- 18,000 a year, for the hollow drive shaft of a robot joint with a 101:1 gear.
- Datum: lower face of the hub of the gear's wave generator; heights run up the axis.
- Wave generator: bore 24 mm, 0 to 11; driven by a 3 × 3 × 10 mm key, kept on by a 1.2 mm circlip below.
- Seal lips: 22 mm diameter within −8.3 to −4.3, 25 mm within 20.2 to 24.2.
- Bearings 25 × 37 × 7 mm: 25.7 to 32.7 and 60.7 to 67.7, pushed on from opposite ends.
- Magnet rotor: bore 32 mm, 40.7 to 56.7, bonded.
- Brake hub: bore 24 mm, 67.7 to 73.8, pressed on.
- Ring nut M22 × 0.5 above it, up to 78.2, tightened to 5 N m without loading the gear. It carries the motor's encoder ring, and is centred by a 24 mm bore from 73.8 to 75.3.
- A 16 mm cable tube passes through and turns separately.
- 2 N m at 3,030 rpm.

Everything slides on from one end or the other, so the diameters step down both ways from a 35 mm collar that locates the rotor. The bore is 18 mm, which leaves 1 mm around the cable tube.

That bore makes the wall thin: 1.2 mm under the keyway. Torque is no problem, since 2 N m on a 12 mm radius puts only 167 N on the key. The wall has to survive press fits and keep its seal lands smooth. I turn the shaft from tempered 42CrMo4 bar, which has about 32 to 37 HRC. That is too soft for the seal lands: the larger one runs under its lip at 4 m/s, and needs at least 45 HRC. So the turned shaft is plasma-nitrided 0.3 mm deep at about 500 °C, with its thread masked. There is no quench, so it hardly warps. Then I grind the journals, seal lands and hub seats, and take off no more than 0.05 mm a side.

Each bearing stops against a 28.3 mm shoulder, low enough to touch only the inner ring. The brake hub's seat is 0.044 mm oversize for its press fit. Slots 3 mm wide and 1 mm deep across the top end take a counter-key while the nut is tightened, so the gear feels none of the 5 N m.

CAD program (CadQuery, mm):

```python
"""Large motor shaft. Z = 0 is the joint's own origin, 51.7 mm above the brief's datum."""

import cadquery as cq

PRESS = 0.022
BEARING_FIT = 0.005
SLIP = 0.02
LEAD_IN, EDGE = 0.5, 0.3


class LARGE:
    """A set of named sizes."""

    shoulder, brim, race, spline = -21, 3.5, 21.5, 10  # gear unit
    stack, rotor_r, seat = (-10, 4), 16, 10.5  # motor
    journal_r, inner_ring_r, bearing_w, front_bearing, seal_w = 12.5, 14.4, 7, -26, 4
    nose_r, cam_hub, key, clip, clip_land, bore_r = 11, 11, (3, 10, 1.8), (1.2, 11.45, 3), 3.1, 9  # shaft
    disc_r = 21  # brake
    nut = 22  # thread of the motor encoder hub


CARRIER, SPIGOT = 2.5, 1.5
LOWER_POST = 15


class NUT:
    """A set of named sizes."""

    collar, pilot, relief, slot = 0.9, 1.2, (0.35, 0.8), (3, 1)


STAR = 1.5
FRICTION_WASHER = 0.5
CLUTCH_WAVE = 1.1
CLUTCH_SHIM = 0.3
PIN_FLOOR = 1.5
PIN_GUIDE = 7
CODE_RING, READ_HEAD, READ_GAP = 1.5, (5, 5, 1), 0.5

s = LARGE

# heights along a module's axis
s.race_top = s.shoulder - s.brim
s.spline_top = s.race_top - s.race
s.flange = s.spline_top - s.spline
s.cam = s.flange + s.clip[0] + s.clip_land
s.key_z = s.cam + s.cam_hub / 2
s.step_r = s.journal_r - 0.5
s.rear_bearing = s.seat - SPIGOT
s.star = s.seat + PIN_FLOOR + PIN_GUIDE + 0.6
s.motor_hub = s.star + STAR + FRICTION_WASHER + CLUTCH_SHIM + CLUTCH_WAVE
s.sleeve_end = s.motor_hub - NUT.collar
s.pilot_end = s.sleeve_end + NUT.pilot
s.thread_start = s.pilot_end + NUT.relief[1]
s.board = s.seat + CARRIER + LOWER_POST
s.motor_ring = s.board - READ_HEAD[2] - READ_GAP - CODE_RING
s.shaft_end = s.motor_ring + CODE_RING


def motor_shaft_profile(s):
    nose, land, end, relief = s.flange - s.seal_w - 0.2, s.flange + 0.5, s.shaft_end, s.nut / 2 - NUT.relief[0]
    cam, journal, abutment, rotor, hubs = s.step_r - 0.01, s.journal_r + BEARING_FIT, s.inner_ring_r - 0.25, s.rotor_r - SLIP, s.step_r + PRESS
    groove, front, magnets, rear_end = s.cam - s.clip[0] - 0.1, s.front_bearing + s.bearing_w, s.stack[0] - 1, s.rear_bearing + s.bearing_w - 0.2
    hub_top, collar_r = s.cam + s.cam_hub, s.rotor_r + 1.5
    return [
        (s.bore_r, nose), (s.nose_r - LEAD_IN, nose), (s.nose_r, nose + LEAD_IN), (s.nose_r, land),
        (cam, land + 0.8), (cam, groove), (s.clip[1], groove), (s.clip[1], s.cam), (cam, s.cam), (cam, hub_top),
        (journal - 0.15, hub_top), (journal, hub_top + 0.15), (journal, front), (abutment, front), (abutment, magnets - 2),
        (collar_r - EDGE, magnets - 2), (collar_r, magnets - 2 + EDGE), (collar_r, magnets),
        (rotor, magnets), (rotor, s.stack[1] + 1.2), (abutment, s.stack[1] + 3),
        (abutment, s.rear_bearing), (journal, s.rear_bearing), (journal, rear_end - 0.8), (hubs, rear_end), (hubs, s.sleeve_end - 1),
        (cam, s.sleeve_end - 0.5), (cam, s.pilot_end - 0.15), (cam - 0.15, s.pilot_end),
        (relief, s.pilot_end), (relief, s.thread_start), (s.nut / 2, s.thread_start),
        (s.nut / 2, end - EDGE), (s.nut / 2 - EDGE, end), (s.bore_r, end)]


def key_slots(s):
    """A slotted key turns the ring nut while a second one inside it holds the shaft, so that the gear takes none of the torque."""
    return (
        cq.Workplane("XY", origin=(0, 0, s.shaft_end - NUT.slot[1]))
        .rect(NUT.slot[0], 2 * s.disc_r)
        .extrude(NUT.slot[1])
    )


# keyway, DIN 6885
keyway = (
    cq.Workplane("YZ", origin=(s.step_r - s.key[2], 0, s.key_z))
    .slot2D(s.key[1], s.key[0], 90)
    .extrude(s.key[0])
)

shaft = (
    cq.Workplane("XZ")
    .polyline(motor_shaft_profile(s))
    .close()
    .revolve(360, (0, 0, 0), (0, 1, 0))
    .cut(keyway)
    .cut(key_slots(s))
)

result = shaft
```
